- Gives thread to the bolts that set the height of a telescopic trolley post.
- Sits inside the post: square tube, 32 mm inside, 4 mm wall, open at the bottom.
- The post's front wall has seven 9 mm holes, 25 mm apart, the lowest 20 mm above the bottom end.
- Two M8 bolts are used at a time, in holes 75 mm apart. They stick 9 mm into the tube.
- By friction they hold 450 N of weight, and they are loosened and tightened again over the years.
- No spanner reaches inside, so the part must stay in place by itself.
- The post is steel and painted after assembly.
- 800 a year.

Threads cut in the post's own 4 mm wall would have three turns and wear out with use. A bar behind it 8 mm thick gives six turns, one bolt diameter, and the bolts pass it by only 1 mm.

It has seven M8 threads at the wall's 25 mm pitch, so any pair of holes works. It is 180 mm long, 15 mm past the outer threads. The lower end stands 5 mm inside the tube's mouth, where a weld can reach it. At 25 mm width it leaves 3.5 mm at each side in the tube.

Flat bar of 25 x 8 mm is a stock size, so the part is only sawn, drilled and tapped. S235 welds readily to the post. The threads are masked when both are painted.

The model, in FreeCAD:

```python
"""Nut bar, in its place in the post: the post's bottom end is at z = 225, its middle on the z axis, and its front toward -y."""

import FreeCAD as App
import Part
from FreeCAD import Vector

BACK = Vector(0, 1, 0)


def row(count, pitch, middle=0):
    return [middle + (k - (count - 1) / 2) * pitch for k in range(count)]


POST = 40
POST_PITCH = 25
POST_HOLES = row(7, POST_PITCH, 320)  # heights of the post's holes, and of the threads behind them

y = 4 - POST / 2
bar = Part.makeBox(25, 8, POST_HOLES[-1] - POST_HOLES[0] + 30, Vector(-12.5, y, POST_HOLES[0] - 15))
holes = [Part.makeCylinder(8 / 2, 8 + 2, Vector(0, y - 1, z), BACK) for z in POST_HOLES]
bar = bar.cut(holes)

result = bar
Part.show(result)
```
